Two handwheels, one on each side of a burette's head, turn together and drive a pinion between them; this part connects all three. Measured from the head's middle plane, it runs in plain bushes of 6 mm bore whose outer faces are 23 mm to the left and 15 mm to the right, the pinion has a 6 mm bore and a 2 mm cross hole 7.3 mm to the left, and each wheel's 6 mm hub begins 31 mm out, is 15.5 mm deep and has an M3 set screw 36 mm out, driven from behind. It is pushed in from one side when bushes and pinion are already in place, and must then stay put endways. Someone may force a wheel with 1.5 N m, and acid fumes can reach it through the housing's openings. Quantity: 2,000 a year.

Since it has to slide through both bushes and the pinion, the axle can't have a shoulder at both ends. I turn and grind it to one diameter, 5.95 mm, from 17-4PH stainless steel, which is hard enough for a set screw to bite on without much damage. It bears most acid fumes, but those of hydrochloric acid pit it in time, so it must be kept greased.

Two grooves for spring clips, 0.1 mm outside the bushes' faces, keep it in place. They are 5 mm across at the bottom and are its weakest section in torsion: 16 x 1,500 / (π x 5³) = 61 MPa, which is little for this steel.

A 2 mm cross hole takes a pin through the pinion. Each side of the pin carries 1,500 / 5.95 = 250 N.

The axle is 86 mm long and so reaches 12 mm into each hub. Both ends have a flat 12.5 mm long, 2.4 mm from the axis, so the wheels can't slip under the screws. The flats face the same way, because both screws are driven from behind.

CAD program (FreeCAD, mm):

```python
"""Axle, drawn upright: z runs to the right from the head's middle plane, and -x points to the back."""

import FreeCAD as App
import Part
from FreeCAD import Vector

TOOTH_W = 7
GEAR_L = 12
PIN_D = 2
PIN_Z = (TOOTH_W + GEAR_L) / 2
SHAFT_D, PLAY = 6, 0.05
FRAME_X = (-22, 14)
BUSH_L = 6
BUSH_FLANGE_T = 1
GEAR_X = FRAME_X[0] + BUSH_L - BUSH_FLANGE_T + 0.2
AXLE_HALF, AXLE_FLAT, AXLE_FLAT_L = 43, 2.4, 12.5
AXLE_CLIP_D, AXLE_CLIP_W = 5, 0.75
AXLE_CLIPS = (FRAME_X[0] - BUSH_FLANGE_T - 0.1 - AXLE_CLIP_W, FRAME_X[1] + BUSH_FLANGE_T + 0.1)


def section(points):
    """A half section through z from (r, z) points."""
    vectors = [Vector(r, 0, z) for r, z in points]
    return Part.Face(Part.makePolygon(vectors + vectors[:1]))


def rod(points):
    """The half section of a solid piece with this outside."""
    return section([(0, points[0][1]), *points, (0, points[-1][1])])


SHAFT_R = (SHAFT_D - PLAY) / 2

grooves = [p for x in AXLE_CLIPS for p in ((SHAFT_R, x), (AXLE_CLIP_D / 2, x), (AXLE_CLIP_D / 2, x + AXLE_CLIP_W), (SHAFT_R, x + AXLE_CLIP_W))]
profile = rod([(SHAFT_R - 0.4, -AXLE_HALF), (SHAFT_R, 0.4 - AXLE_HALF), *grooves, (SHAFT_R, AXLE_HALF - 0.4), (SHAFT_R - 0.4, AXLE_HALF)])
axle = profile.revolve(Vector(0, 0, 0), Vector(0, 0, 1), 360)

pin_hole = Part.makeCylinder(PIN_D / 2, 2 * SHAFT_D, Vector(-SHAFT_D, 0, GEAR_X + PIN_Z), Vector(1, 0, 0))
axle = axle.cut(pin_hole)

for s in (-1, 1):
    corner = Vector(-AXLE_FLAT - 2 * SHAFT_R, -SHAFT_D / 2, s * AXLE_HALF - AXLE_FLAT_L)
    axle = axle.cut(Part.makeBox(2 * SHAFT_R, SHAFT_D, 2 * AXLE_FLAT_L, corner))

result = axle
Part.show(result)
```
